Eight cables and two air lines rise through a robot's hollow elbow and twist as it turns 150° each way. This part holds a bought rubber grommet that grips them at the top of the twisting length.

Measure from the elbow axis, with x toward the tool and z up from the machined seat:
- The grommet sits on the axis, at least 45 mm above the seat. It needs a 42 mm round hole, and its rim is 47 mm across.
- Two M5 threads are in the seat at x −58, y ±14 mm. The seat is round, with a radius of 78 mm.
- The cable tube, 36 mm across, ends 6 mm above the seat, in a seal 50 mm across that must stay free.
- A motor's flat side stands at x 26.5.

The cables pull with 10 N at most. The yearly need is 400.

The grommet has to stand over the tube, while the threads are 58 mm behind it. A Z-shaped bracket joins the two: a foot on the seat, an upright at x −42 and a top plate over the axis. The upright stays 16 mm clear of the seal.

Two bends in 2 mm DC01 steel make it. It is laser cut first and zinc plated afterwards.

The top plate's upper face is 52 mm above the seat. The bracket is 56 mm wide, which leaves 7 mm of sheet on each side of the 42 mm hole. In front the motor limits it: the edge is at x 24.5, with 3.5 mm of sheet beyond the hole and 2 mm to the motor. Two bends need that gap: an upright that leans 1° carries the edge 0.9 mm forward, the place of each bend can add 0.2 mm, and the M5 screws have 0.25 mm of play in their 5.5 mm holes. Together that is 1.55 mm, which leaves 0.45 mm free. With 5 mm of sheet beyond the hole the gap would be 0.5 mm, and the edge could stand 1.05 mm in the motor's way.

Stress is low: 10 N × 51 mm over 37 mm³ is 14 MPa at the foot's bend.

The model, in CadQuery:

```python
"""Harness bracket."""

import cadquery as cq


class BRACKET:
    t = 2
    r = 2
    w = 56
    h = 52
    foot = -70
    back = -42
    front = 24.5
    hole = 42
    screws = [(-58, 14), (-58, -14)]


CLEAR = {3: 3.4, 4: 4.5, 5: 5.5, 6: 6.6, 8: 9, 10: 11}


def strip(line, t, r, plane):
    """The section of a bent strip of thickness t with inside radius r, from the corners of its middle line."""
    (foot, low), (back, _), (_, high), (front, _) = line
    bottom, top = low - t / 2, high + t / 2
    rear, face = back - t / 2, back + t / 2
    bend = r + t
    return (
        cq.Workplane(plane)
        .moveTo(foot, bottom)
        .lineTo(face - bend, bottom)
        .tangentArcPoint((face, bottom + bend), relative=False)
        .lineTo(face, top - bend)
        .tangentArcPoint((face + r, top - t), relative=False)
        .lineTo(front, top - t)
        .lineTo(front, top)
        .lineTo(rear + bend, top)
        .tangentArcPoint((rear, top - bend), relative=False)
        .lineTo(rear, bottom + bend)
        .tangentArcPoint((rear - r, bottom + t), relative=False)
        .lineTo(foot, bottom + t)
        .close()
    )


BRACKET_LINE = [(BRACKET.foot, BRACKET.t / 2), (BRACKET.back, BRACKET.t / 2), (BRACKET.back, BRACKET.h - BRACKET.t / 2), (BRACKET.front, BRACKET.h - BRACKET.t / 2)]

bracket = (
    strip(BRACKET_LINE, BRACKET.t, BRACKET.r, "XZ")
    .extrude(BRACKET.w / 2, both=True)
    .copyWorkplane(cq.Workplane("XY", origin=(0, 0, BRACKET.h)))
    .pushPoints([(0, 0)])
    .hole(BRACKET.hole)
    .copyWorkplane(cq.Workplane("XY", origin=(0, 0, BRACKET.h)))
    .pushPoints(BRACKET.screws)
    .hole(CLEAR[5])
)

result = bracket
```
